When a drone's arm is folded, its leads pull towards the hinge. Design the lower half of the clamp that keeps this pull off the power connector.

Datum: the bottom plate's upper face, midway between two 3.4 mm holes that stand 13 mm apart, across the leads. The plate is 2 mm thick, and its underside must stay clear. Three leads cross 10 mm up: two power leads of 2.4 mm, 2.5 mm to each side of the middle, and a 1.4 mm signal lead between them. A 3 mm thick clamp bar, with matching half grooves, comes down on them with two 2.2 x 9.5 mm thread-forming screws, also 13 mm apart.

Towards the hinge, a metal block begins 4.6 mm from the datum. Insulation must not be cut. Each aircraft has four, so 600 a year.

The pull has to end in the plate, so the saddle stands on two 3 mm pegs in the plate's holes and is bonded there. The pegs take the sideways force, and the glue only keeps the saddle down. They are 1.8 mm long and stay inside the 2 mm plate.

PA12 suits it: thread-forming screws hold in it, it is kind to insulation, and laser sintering needs no tool for so small a part.

The body is a rounded bar, 6 mm along the leads and 19 mm across, 10 mm high, so that the leads run straight over its top. The half grooves have 88% of each lead's diameter. Closed by the bar, they squeeze all three leads alike, though their sizes differ. With sharp edges, though, a power groove's mouth would be only 2.1 mm wide for a 2.4 mm lead, and the closing bar could nip the insulation. So all the saddle's upper edges are rounded by 0.3 mm, along the grooves' mouths and at their ends too; the mouth is 2.6 mm wide, and the lead enters freely. The bar's designer is asked for the same 0.3 mm rounds on its grooves, since a sharp bar could still nip the leads from above.

The screws reach 6.5 mm into the saddle; their 1.7 mm pilot holes are 7.5 mm deep.

The part in OpenSCAD (millimetres):

```openscad
// Lead saddle. Between an arm's plug and its hinge; the pull of folding goes through its pegs into the bottom plate.

$fn = 96;
eps = 0.01;

PILOT = 1.7;  // for 2.2 mm thread-forming screws in plastics
LEAD_IN = 0.5;
POWER_LEAD = 2.4;
SIGNAL_LEAD = 1.4;
LEAD_SQUEEZE = 0.88;  // a clamp closes on its leads to this share of their diameter
SADDLE_W = 6;
SADDLE_H = 10;
SADDLE_SCREWS = 13;
SADDLE_PEG = [3, 1.8];
EDGE_ROUND = 0.3;  // opens the grooves' mouths wider than their leads, and spares the insulation
XT30_PITCH = 5;
SIDES = [1, -1];
SADDLE_HOLES = [for (s = SIDES) [0, s * SADDLE_SCREWS / 2]];

// A flat-bottomed hole, down from the origin.
module bore(d, depth) {
    translate([0, 0, -depth]) cylinder(d = d, h = depth + eps);
}

// A slot in plan view, with its top edge rounded.
module body() {
    hull()
        for (p = SADDLE_HOLES)
            translate(p)
                rotate_extrude()
                    hull() {
                        square([SADDLE_W / 2, SADDLE_H - EDGE_ROUND]);
                        square([SADDLE_W / 2 - EDGE_ROUND, SADDLE_H]);
                        translate([SADDLE_W / 2 - EDGE_ROUND, SADDLE_H - EDGE_ROUND])
                            circle(EDGE_ROUND);
                    }
}

// As long as the saddle is wide, with round ends.
module edge_profile() {
    hull()
        for (s = SIDES)
            translate([0, s * (SADDLE_W / 2 - EDGE_ROUND)]) circle(EDGE_ROUND);
}

module edge_rod() {
    rotate_extrude()
        intersection() {
            edge_profile();
            translate([0, -SADDLE_W]) square([SADDLE_W, 2 * SADDLE_W]);
        }
}

// A lead's groove along x, with rounded ends and mouth; its axis lies in the saddle's top.
module groove(d) {
    reach = d * LEAD_SQUEEZE / 2 + EDGE_ROUND;  // from the groove's axis to the centres of its roundings
    mouth = sqrt(reach * reach - EDGE_ROUND * EDGE_ROUND);
    length = SADDLE_W + 2 * eps;

    rotate([90, 0, 90]) {
        // the groove, flared at its ends
        rotate_extrude()
            difference() {
                translate([0, -length / 2]) square([reach, length]);
                translate([reach, 0]) edge_profile();
            }
        // the mouth, between its rounded edges
        difference() {
            linear_extrude(length, center = true)
                polygon([
                    [0, 0],
                    [mouth, -EDGE_ROUND],
                    [mouth, eps],
                    [-mouth, eps],
                    [-mouth, -EDGE_ROUND]
                ]);
            for (s = SIDES)
                translate([s * mouth, -EDGE_ROUND, 0]) edge_rod();
        }
    }
}

module peg() {
    r = SADDLE_PEG[0] / 2;
    h = SADDLE_PEG[1];
    rotate_extrude()
        polygon([
            [0, -h],
            [r - LEAD_IN, -h],
            [r, -h + LEAD_IN],
            [r, eps],
            [0, eps]
        ]);
}

module saddle() {
    difference() {
        union() {
            body();
            for (p = SADDLE_HOLES)
                translate(p) peg();
        }
        // grooves for an arm's pair and its signal lead
        for (g = [[XT30_PITCH / 2, POWER_LEAD], [0, SIGNAL_LEAD], [-XT30_PITCH / 2, POWER_LEAD]])
            translate([0, g[0], SADDLE_H]) groove(g[1]);
        for (p = SADDLE_HOLES)
            translate([p[0], p[1], SADDLE_H]) bore(PILOT, 7.5);
    }
}

saddle();
```
